We need the roof over the spinning laser sensor on a robot vacuum. Heights are from the robot's deck.

The sensor head is 54 mm across and its top is at 14 mm. Its beams leave between 4 and 11 mm, all round, so that band must stay as open as possible. The deck is 2.5 mm thick and has three 2.5 mm holes on a radius of 32.6 mm about the sensor's axis, 120° apart, one of them straight to the rear. They can be reached from below. Inside them a collar, 59 mm across and 3 mm high, stands on the deck.

The bin lid is hinged 46.5 mm behind the sensor's axis. Fully open, it leans on the rear upper edge of your part. The cap will also scrape along the undersides of sofas. Keep it below 20 mm and within 80 mm across. It is a visible part in a dry room. We build 30,000 a year.

The beams set the shape: a shallow cap on thin legs. The skirt ends 11.5 mm above the deck, just over the beam band. The roof is 2 mm thick with its underside at 15 mm, which leaves 1 mm over the spinning head, so the cap tops out at 17 mm.

Three round posts stand on the deck's holes. They are 6 mm across at the foot and widen slightly upward, so they leave the mould. Each still shades about 11° of the view; thinner posts would leave little wall round a screw. Each has a 1.7 mm pilot, 15 mm deep, for a 2.2 mm thread-forming screw from below, so no screw shows.

The upper edge has a 3 mm radius. It is there to slide under furniture and give the open lid a smooth rest. So the posts end at 15 mm, level with the roof's underside: half a millimetre higher, their outer sides would break through the radius as ledges 0.2 mm proud, one of them just where the lid leans. ABS, injection moulded, gives cap and posts in one shot. Pilots of 8.5 mm would do for the screws, but the posts would be solid above them, 6.3 mm thick under a 2 mm roof, and sink marks would show. So the pilots run right up to the roof. The walls round them are still 2.5 mm thick there, and the cavity has a fine matt texture to hide the faint marks that remain. The pins that core the pilots are nine times as long as they are thick and could bend, so the gate is at the rim midway between two posts, as far from the pins as the rim allows.

CAD program (FreeCAD, mm):

```python
"""Turret cap. z counts from the floor under the robot, so the deck lies at TOP; x and y count from the sensor's axis, and +y points to the rear."""

import math
import FreeCAD as App
import Part
from FreeCAD import Vector

TOP = 82
HEIGHT = 99
SMALL_PILOT = 1.7
TURRET_D = 72
TURRET_POST_R, TURRET_POSTS = 32.6, (90, 210, 330)
TURRET_EDGE = 3


def polar(r, turn, x=0, y=0):
    return x + r * math.cos(math.radians(turn)), y + r * math.sin(math.radians(turn))


def prism(d, points, z0, z1, draft=0):
    """Discs at z0, drawn up to z1; their sides lean in by the draft."""
    end = d / 2 - (z1 - z0) * math.tan(math.radians(draft))
    return [Part.makeCone(d / 2, end, z1 - z0, Vector(x, y, z0)) for x, y in points]


def turned(r0, r1, z0, z1, edge):
    """A round body, r0 at z0 and r1 at z1, with its top edge rounded."""
    body = Part.makeCone(r0, r1, z1 - z0, Vector(0, 0, z0))
    return body.makeFillet(edge, [e for e in body.Edges if e.CenterOfMass.z > z1 - 0.01])


def post(points, d, tip, root):
    """Round posts, d across at their tip."""
    return prism(d, points, tip, root, -0.6)


def pilots(points, d, mouth, end):
    """Cored holes for screws that cut their own thread."""
    return prism(d, points, mouth, end, 0.6)


r, posts = TURRET_D / 2, [polar(TURRET_POST_R, turn) for turn in TURRET_POSTS]
cap = turned(r, r - 0.1, 93.5, HEIGHT, TURRET_EDGE)
cap = cap.cut(turned(r - 2, r - 2.1, 93.5, HEIGHT - 2, 1))
cap = cap.multiFuse(post(posts, 6, TOP, HEIGHT - 1.98)).removeSplitter()  # they just enter the roof; any higher, they would break through the rounded edge
cap = cap.cut(pilots(posts, SMALL_PILOT, TOP, HEIGHT - 2))  # up to the roof, against sink marks; the cavity's fine texture hides the rest

result = cap
Part.show(result)
```
